A foot lever needs an upper and a lower end stop, both adjustable. Each stop is a pair of M10 × 40 set screws with lock nuts, and this part holds one pair. The same part serves at both places.

- The lever has two 25 mm square bars, 115 mm apart between centres. Each screw must bear on the middle of its bar.
- The part is fixed to a flat vertical steel face: the cabinet's front panel above, and the 35 mm high leg of a base angle below.
- The screws stand vertical, 15 mm from that face.
- The space between the cabinet's rails is 210 mm.
- An 800 N stamp on the lever puts up to 2,270 N on the lower pair.
- The stops are set once, in a dry cabinet that is hard to reach into. 600 parts a year.

Each screw takes about 1,140 N, 15 mm out from the supporting face. A length of S235 flat bar, 30 × 12 mm, welded along one long edge holds this easily. The 12 mm thickness gives each M10 screw a thread longer than its own diameter, and also fits within the 35 mm leg of the base angle.

The two tapped holes are on the bar's centre line, which sets them 15 mm from the face, and 115 mm apart to meet the lever's bars. The bar is 144 mm long, so 14.5 mm of steel remains beyond each hole's axis.

It is sawn, drilled and tapped before it is welded in, because a drill and tap could hardly reach it inside the cabinet. Its threads are masked when the cabinet is coated.

The model, in CadQuery:

```python
"""Stop bar."""

import cadquery as cq

STOP_BAR = (144, 30, 12)
CHEEK_X = 37
CHEEK_T = 8
BAR = 25
BAR_X = CHEEK_X + CHEEK_T + BAR / 2


def flat_bar(length, height, t, bores):
    """Drilled flat bar about its middle, on z = 0; bores: {diameter: points}."""
    p = cq.Workplane("XY").box(length, height, t, centered=(True, True, False))
    for d, points in bores.items():
        p = p.cut(cq.Workplane("XY").pushPoints(points).circle(d / 2).extrude(t))
    return p


STOP_HOLES = [(x * BAR_X, 0) for x in (-1, 1)]

result = flat_bar(*STOP_BAR, {10: STOP_HOLES})
```
